A disc turning at 60 rpm times the gas of a cryocooler. It joins the cylinder to supply (22 bar), then to the crank space behind it (8 bar).

Its face rubs dry on a 34 mm plastic seat with an estimated 930 N. The seat has an 8 mm central supply hole. Its cylinder port is a curved slot, 7 mm wide on a 10 mm radius, with 40 degrees between end centres.

The disc rides in a 35 x 62 x 14 mm bearing (inner ring 43.6 mm across), 5 mm behind the seat, in a 50 mm room. A 6 mm crank pin, 12.5 mm off centre, reaches 6 mm in from the bearing's rear face. The disc turns clockwise, seen from the seat.

Supply opens for 152 degrees, centred 30 degrees after the pin passes the port; return for 177, centred 210 after. Make 300 a year.

Timing is cut into the face, so there is nothing to adjust. Both openings are 7 mm wide on the port's 10 mm radius. Their round ends add 41 degrees each side. A 30 degree pocket therefore opens for 40 + 30 + 82 = 152 degrees, and a 55 degree slot for 177. Between them both stay shut for about 15 degrees each time.

The pocket reaches the centre, where supply arrives. It is 8 mm deep, so its section is 56 mm². But its 7 mm wide round end uncovers only 43 mm² of the 50 mm² supply hole, which chokes the supply by 14%. Before the disc is made, that end needs an 8 mm bore on the centre, 8 mm deep; 2.5 mm of face then remains beside the return slot. The return slot goes right through.

The 6.5 mm drive hole is 7 mm deep and leaves 4 mm under the pocket. Breaking through would leak supply into the crank space.

A 35.015 mm hub presses into the bearing. The 42 mm head covers the whole seat and bears on the inner ring only. The disc is turned and milled from 440C, hardened to 58 HRC against wear, then ground.

CAD program (FreeCAD, mm):

```python
"""Valve disc. z = 0 is the bearing's front face, and +z points to the seat.

Drawn at mid-stroke: the crank pin is at 180 degrees and the seat's port at 270.
"""

import FreeCAD as App
import Part
from FreeCAD import Vector
from math import cos, radians, sin


def polar(r, angle):
    return Vector(r * cos(radians(angle)), r * sin(radians(angle)), 0)


valve_bearing = (35, 62, 14)
edge = 0.5
journal_grip = 0.015  # m5, ground
throw = 12.5
disc_d, disc_t, drive_hole_d, drive_hole_l = 42, 5, 6.5, 7
port_r, port_d, port_depth, supply_arc, exhaust_arc = 10, 7, 8, 30, 55
valve_lead = 60  # degrees from the middle of each port's opening to mid-stroke
supply_angle, exhaust_angle = 270 - valve_lead, 90 - valve_lead


def step(d, z0, z1):
    return Part.makeCylinder(d / 2, z1 - z0, Vector(0, 0, z0))


def rim(shape, d, z):
    return [e for e in shape.Edges if isinstance(e.Curve, Part.Circle)
            and abs(e.Curve.Radius - d / 2) < 1e-4 and abs(e.Curve.Center.z - z) < 1e-4]


def prism(curves, z0, z1):
    face = Part.Face(Part.Wire([c.toShape() for c in curves]))
    face.translate(Vector(0, 0, z0))
    return face.extrude(Vector(0, 0, z1 - z0))


def port_slot(angle, span, z0, z1):
    start, end = angle - span / 2, angle + span / 2
    inner, outer = port_r - port_d / 2, port_r + port_d / 2
    start_tip = polar(port_r, start) + polar(port_d / 2, start - 90)
    end_tip = polar(port_r, end) + polar(port_d / 2, end + 90)
    return prism([
        Part.Arc(polar(outer, start), polar(outer, angle), polar(outer, end)),
        Part.Arc(polar(outer, end), end_tip, polar(inner, end)),
        Part.Arc(polar(inner, end), polar(inner, angle), polar(inner, start)),
        Part.Arc(polar(inner, start), start_tip, polar(outer, start)),
    ], z0, z1)


def supply_link(z0, z1):
    end = polar(port_r - 1, supply_angle)
    tip = polar(port_d / 2, supply_angle)
    side = polar(port_d / 2, supply_angle + 90)
    return prism([
        Part.LineSegment(side * -1, end - side),
        Part.Arc(end - side, end + tip, end + side),
        Part.LineSegment(end + side, side),
        Part.Arc(side, tip * -1, side * -1),
    ], z0, z1)


hub_d, back = valve_bearing[0] + journal_grip, -valve_bearing[2]
p = step(hub_d, back, 0).fuse(step(disc_d, 0, disc_t)).removeSplitter()
p = p.makeChamfer(edge, rim(p, hub_d, back))

floor = disc_t - port_depth
supply = port_slot(supply_angle, supply_arc, floor, disc_t)
supply = supply.fuse(supply_link(floor, disc_t)).removeSplitter()
p = p.cut(supply)
p = p.makeFillet(edge, [e for e in p.Edges if abs(e.CenterOfMass.z - floor) < 0.1])

p = p.cut(port_slot(exhaust_angle, exhaust_arc, -disc_d, disc_d))
p = p.cut(Part.makeCylinder(drive_hole_d / 2, drive_hole_l, Vector(-throw, 0, back)))
p = p.makeFillet(edge, rim(p, hub_d, 0) + rim(p, drive_hole_d, back + drive_hole_l))
p = p.makeChamfer(edge, rim(p, drive_hole_d, back))

result = p
Part.show(result)
```
